At the foot of a robot's leaning neck, this part fixes the neck's beam to its horizontal pivot shaft, 6 mm across. It sits between two ball bearings whose inner rings, 10 mm across, face each other 19 mm apart, with outer flanges that do not turn; the beam is an upright aluminium channel, 16 mm wide, 8 mm deep and 2 mm thick, open to the rear, with its front face 12 mm ahead of the shaft's axis and its lower end 10 mm below it. The shaft delivers 0.76 N m, at peak 2 N m, in both directions, the neck leans from 10° back to 50° forward, and two parts are made a year.

Torque has to pass from a plain round shaft to a thin channel without slip. A set screw could creep under a load that reverses, so I use a 2.5 mm pin straight through hub and shaft. At 2 N m each shear plane takes 2/0.006 = 333 N, or 68 MPa.

The hub is milled from aluminium from both ends of its bore. Its body is 18 mm wide and 20 mm high. Bosses of 9 mm diameter stand out 0.5 mm on each side and bear on the inner rings alone, which also fixes the neck sideways.

In front, a tongue 11.8 mm wide fills the channel and meets its web, so the flanges cannot fold in. The body stays 0.3 mm clear of the flange edges, which makes sure the web seats first. Four M2.5 screws, 12 mm apart in height, hold the beam.

The model, in build123d:

```python
"""Neck hub."""

from typing import NamedTuple
from build123d import *

PITCH = {1.6: 0.35, 2: 0.4, 2.5: 0.45, 3: 0.5, 4: 0.7, 5: 0.8, 6: 1}
BUTTON = "ISO7380"
PRESS = 0.02
RIGHT = (1, 0, 0)
FRONT = (0, 1, 0)
HANGS = (Align.CENTER, Align.CENTER, Align.MAX)
BOTH = (1, -1)
NECK_BEARING, NECK_FLANGE = (6, 19, 6), (22, 1.5)  # F626
FORK_X = (11, 19)
BEAM_W = 16
BEAM_T = 8
BEAM_WALL = 2
BEAM_FRONT = 12
NECK_HUB_W, NECK_HUB_BACK, NECK_PIN = 18, -7, (2.5, 20)


def facing(way, *points):
    """Places on a face that looks the given way."""
    return [Location(Plane(point, z_dir=way)) for point in points]


class Screws(NamedTuple):
    """A set of equal screws; each place is the seat of a head."""
    standard: str
    d: float
    length: float
    places: list

    def at(self, *frames):
        return self._replace(places=[f * place for f in frames for place in self.places])

    def seen_from(self, f):
        return self.at(f.inverse())


def block(xs, ys, zs, mode=Mode.ADD):
    with Locations((min(xs), min(ys), min(zs))):
        Box(*[max(span) - min(span) for span in (xs, ys, zs)], align=Align.MIN, mode=mode)


def about(size, middle=0):
    return middle - size / 2, middle + size / 2


def bore(places, d, depth, lead_in=0):
    with Locations(*places):
        Cylinder(d / 2, depth, align=HANGS, mode=Mode.SUBTRACT)
        if lead_in:
            Cone(d / 2, d / 2 + lead_in, lead_in, align=HANGS, mode=Mode.SUBTRACT)


def tapped(screws, through=None):
    """Threads for the screws: through to that depth under their heads, or blind with the tap's run-out."""
    pitch = PITCH[screws.d]
    bore(screws.places, screws.d, through or screws.length + 1.6 * pitch)
    if not through:
        bore(screws.places, screws.d - pitch, screws.length + 3.4 * pitch)


BEAM_SCREWS = Screws(BUTTON, 2.5, 6, facing(FRONT, *[(x * 3.2, BEAM_FRONT, z * 6) for x in BOTH for z in BOTH]))

reach, rear = FORK_X[0] - NECK_FLANGE[1], BEAM_FRONT - BEAM_T - 0.3
with BuildPart() as hub:
    block(about(NECK_HUB_W), (NECK_HUB_BACK, rear), about(NECK_PIN[1]))
    block(about(BEAM_W - 2 * BEAM_WALL - 0.2), (rear, BEAM_FRONT - BEAM_WALL), about(NECK_PIN[1]))
    with BuildSketch(Plane.YZ):  # bosses that bear on the inner rings
        Circle(4.5)
        with Locations((rear, 0)):
            Rectangle(5, 10, align=(Align.MIN, Align.CENTER), mode=Mode.SUBTRACT)
    extrude(amount=reach, both=True)
    bore(facing(RIGHT, (reach, 0, 0)), NECK_BEARING[0] + 0.02, 2 * reach)
    bore([Pos(0, 0, NECK_PIN[1] / 2)], NECK_PIN[0] - PRESS, NECK_PIN[1])
    tapped(BEAM_SCREWS)

result = hub.part
```
